To close a gripper, a pinion must lift a rod by 24 mm. Design the piece between them. Sizes in mm from the pinion's axis, with the piece at its lowest: x sideways, z up.

- Pinion: 17 teeth, module 1, 25°, tips 19 across. Its teeth reach from 8.5 in front of the rod's axis to 3.5 behind it.
- Rod: on x = 0, pointing down. Its 3.95 mm head reaches up to z = −34.7 and has a 2 mm cross hole at z = −38. It thickens to 5 mm at z = −47.7 and is guided below.
- A fixed 3 mm pin at x = 14.5, z = 6 may guide the piece.
- Room: a fixed face 4 behind the rod's axis; a floor at z = −48, but at −41.5 beyond x = ±11.5; a ceiling at z = 38, to be cleared at the top of the stroke.
- Force: 60 N for seconds, 117 N at a stall. One a year.

The teeth pull 8.5 mm to one side of the rod. A closed frame round the pinion brings that pull back to the middle and leaves a second side for the guide pin's slot.

The frame is 39 mm wide and 12 mm thick, as deep as the pinion's teeth. It is printed solid in PETG, flat on its back, so the pull runs along the layers. Eleven teeth serve the stroke, thinned by 0.2 mm for backlash. The plain side clears the pinion's tips by 0.7 mm.

Under the window a 7 mm beam leads to the rod. Small slots beside the neck split it into strips 2.4 and 3.4 mm thick; 60 N across them bends the thicker one by about 120 N mm, or 5 MPa. The neck is only 10 mm wide, so it can reach down between the raised parts of the floor.

The rod's head fits a reamed 4 mm socket, held by a cross pin. The guide slot is 3.4 mm wide and longer than the stroke at both ends. At the top of the stroke, 0.5 mm is left under the ceiling.

The model, in build123d:

```python
"""Rack frame, drawn flat: Y is the brief's z less 63, so the pinion's axis is at Y = -63; +Z is the front, and the rod's axis is at X = 0, Z = 0."""

import math
from functools import cache
from build123d import *

LEAD_IN = 0.4
PLAY = 0.4
DOWEL_D = 3
PRESSURE_ANGLE, BACKLASH = 25, 0.2  # the backlash comes off the rack's teeth
MODULE, PINION_TEETH, PINION_Z, STROKE = 1, 17, -63, 24
PINION_R = MODULE * PINION_TEETH / 2
RACK_T, RACK_BACK = 12, 3.5  # the teeth's width, and how much of it lies behind the rod
RACK_W, RACK_TOP, RACK_BOTTOM, NECK_W, NECK_BOTTOM = 39, -49.5, -104, 10, -110.7
RACK_GUIDE = (14.5, -57)
RACK_TEETH = 11
RACK_SLOTS = [((7.5, -100), (5.5, 1.2), 0), ((14, -98.5), (4.5, 1.6), 20)]  # place, size, slant
ROD_SOCKET = 4
ROD_PIN = -101
ROD_PIN_PASS = 2.1


def outline(points, radius=0):
    """A polygon with rounded corners; a third number in a point is that corner's own radius."""
    with BuildSketch(mode=Mode.PRIVATE) as shape:
        with BuildLine():
            Polyline([p[:2] for p in points], close=True)
        make_face()
        for p in points:
            if r := (p[2] if len(p) > 2 else radius):
                fillet(shape.vertices().sort_by_distance((*p[:2], 0))[0], r)
    face = shape.sketch.face()
    return face if face.normal_at().Z > 0 else -face


def both_sides(half):
    """The points of a right half, followed by their mirror image."""
    return [*half, *[(-p[0], *p[1:]) for p in reversed(half) if p[0]]]


def holes(places, diameter):
    """Round holes in the sketch that is being drawn."""
    with Locations(*places):
        Circle(diameter / 2, mode=Mode.SUBTRACT)


@cache
def make_rack_frame():
    pitch, root, right = math.pi * MODULE, -PINION_R - 1.25 * MODULE, PINION_R + 1.7
    top, bottom = PINION_Z + PINION_R + 1.8, PINION_Z - STROKE - PINION_R - 1.5
    tooth = lambda height: pitch / 4 - BACKLASH / 2 - height * math.tan(math.radians(PRESSURE_ANGLE))
    with BuildPart() as frame:
        with BuildSketch(Plane.XY.offset(-RACK_BACK)):
            add(outline(both_sides([(RACK_W / 2, RACK_TOP, 9), (RACK_W / 2, RACK_BOTTOM, 5), (NECK_W / 2, RACK_BOTTOM, 4.5), (NECK_W / 2, NECK_BOTTOM, 1)])))
            add(outline([(root, top, 4), (right, top, 6), (right, bottom, 5), (root, bottom, 4)]), mode=Mode.SUBTRACT)
            with Locations(*[(-PINION_R, PINION_Z + (1.5 - k) * pitch) for k in range(RACK_TEETH)]):
                add(outline([(-1.5, -tooth(-1.5)), (MODULE, -tooth(MODULE)), (MODULE, tooth(MODULE)), (-1.5, tooth(-1.5))]))
            with Locations((RACK_GUIDE[0], RACK_GUIDE[1] - STROKE / 2 - 2)):
                SlotCenterToCenter(STROKE + 6, DOWEL_D + PLAY, rotation=90, mode=Mode.SUBTRACT)
            for (x, z), size, slant in RACK_SLOTS:
                with Locations(*[Location((s * x, z), s * slant) for s in (-1, 1)]):
                    SlotOverall(*size, mode=Mode.SUBTRACT)
            holes([(0, ROD_PIN)], ROD_PIN_PASS)
        extrude(amount=RACK_T)
        with Locations(Plane.XZ.offset(-NECK_BOTTOM)):
            CounterSinkHole(ROD_SOCKET / 2, ROD_SOCKET / 2 + LEAD_IN, bottom + 1 - NECK_BOTTOM, counter_sink_angle=90)
    return frame.part


result = make_rack_frame()
```
